This conductor carries 1,250 A out of a vacuum bottle and moves 11 mm upward to open the contacts. House limit: 2.5 A/mm². Heights with the contacts closed, from the plane where they meet:

- 10 mm: back of the moving contact, with a pocket 20 mm in diameter and 3 mm deep.
- 41 mm: underside of a 1 mm thick cup with a 28 mm hole. It carries the bellows, 38 mm bore, up to 108 mm.
- 86 to 133 mm: guide bush, 28.2 mm bore with a flat 12.6 mm from the axis. The bellows must never be twisted.
- 155 to 185 mm: copper clamp, 28 mm bore, which takes the current off.
- 186 mm: a steel rod with M12 thread enters from above, 20 mm deep.

The rod presses down with 2,600 N. Each opening jerks it upward with an estimated 22 kN, still to be tested. Contact and cup are furnace-brazed on. 1,500 a year.

Current, vacuum and a hard pull all meet in this bar. I turn it from oxygen-free copper, which conducts well and gives off little gas in furnace and vacuum.

The shank is 28 mm, as clamp and bush require. With its flat it keeps 603 mm², so 1,250 / 603 = 2.1 A/mm². Below the cup it thickens to 36 mm. The shoulder at 41 mm seats the cup for brazing, and the broad end backs the contact. A 20 x 3 mm spigot centres the contact.

The flat, 12.5 mm from the axis, runs in the bush and stops any twist before it reaches the bellows. It starts at 70 mm. With the stem raised by 11 mm it still begins 5 mm below the bush.

Brazing leaves the copper soft, so the M12 thread is cut 25 mm deep for the rod's full 20 mm. The jerk then shears it with about 22,000 / (π x 12 x 20 x 0.8) = 36 MPa. That is close to where soft copper yields, so the joint is to be tested. The drilled part lies within the clamp's height, where the current is already leaving.

The part in build123d (millimetres):

```python
"""Moving stem."""

from build123d import *

ORIGIN = (0, 0)
DOWN = (0, 0, -1)
ON_BASE = (Align.CENTER, Align.CENTER, Align.MIN)
PITCH = {3: 0.5, 4: 0.7, 5: 0.8, 6: 1, 8: 1.25, 10: 1.5, 12: 1.75, 16: 2}
TAP_DRILL = {3: 2.5, 4: 3.3, 5: 4.2, 6: 5, 8: 6.8, 10: 8.5, 12: 10.2, 16: 14}
CONTACT_T = 10
SPIGOT_D = 20
SPIGOT_H = 3
STEM_D = 28
STEM_ROOT_D = 36
STEM_TOP = 186
STEM_FLAT = 12.5
STEM_FLAT_Z = 70
BELLOWS_Z = 42
ROD_THREAD = 20


def outline(corners, plane=Plane.XY):
    """A polygon; a third number rounds that corner."""
    with BuildSketch() as sketch:
        with BuildLine():
            Polyline([corner[:2] for corner in corners], close=True)
        make_face()
        for x, y, radius in (corner for corner in corners if len(corner) == 3):
            fillet(sketch.vertices().sort_by_distance((x, y, 0))[0], radius)
    face = sketch.face()
    return plane * (face if face.normal_at().Z > 0 else -face)


def half_section(corners):
    """Corners (r, z) of a round piece."""
    return outline(corners, Plane.XZ)


def ring(outside, inside=0, at=ORIGIN, z=0):
    with BuildSketch(Plane.XY.offset(z)) as sketch:
        with Locations(at):
            Circle(outside / 2)
            if inside:
                Circle(inside / 2, mode=Mode.SUBTRACT)
    return sketch.sketch


def rectangle(x0, x1, y0, y1, radius=0, plane=Plane.XY):
    return outline([(x, y, radius) if radius else (x, y) for x, y in ((x0, y0), (x1, y0), (x1, y1), (x0, y1))], plane)


def drill(at, way, d, depth):
    with Locations(Plane(at, z_dir=way)):
        Cylinder(d / 2, depth, align=ON_BASE, mode=Mode.SUBTRACT)


def tap(at, way, d, depth):
    """A blind thread, drilled three pitches deeper."""
    drill(at, way, TAP_DRILL[d], depth + 3 * PITCH[d])
    drill(at, way, d, depth)


def rod_section(d, z0, z1, edge=0.5):
    """Half section of a plain rod with chamfered ends."""
    r = d / 2
    return half_section([(0, z0), (r - edge, z0), (r, z0 + edge), (r, z1 - edge), (r - edge, z1), (0, z1)])


with BuildPart() as stem:
    revolve(rod_section(STEM_D, CONTACT_T, STEM_TOP, 1))
    extrude(ring(STEM_ROOT_D, z=CONTACT_T), BELLOWS_Z - 1 - CONTACT_T)
    extrude(ring(SPIGOT_D, z=CONTACT_T), -SPIGOT_H)
    # The flat runs in the guide bush and keeps the bellows from being twisted
    extrude(rectangle(-10, 10, STEM_FLAT, STEM_D, plane=Plane.XY.offset(STEM_FLAT_Z)), STEM_TOP, mode=Mode.SUBTRACT)
    tap((0, 0, STEM_TOP), DOWN, 12, ROD_THREAD + 5)

result = stem.part
```
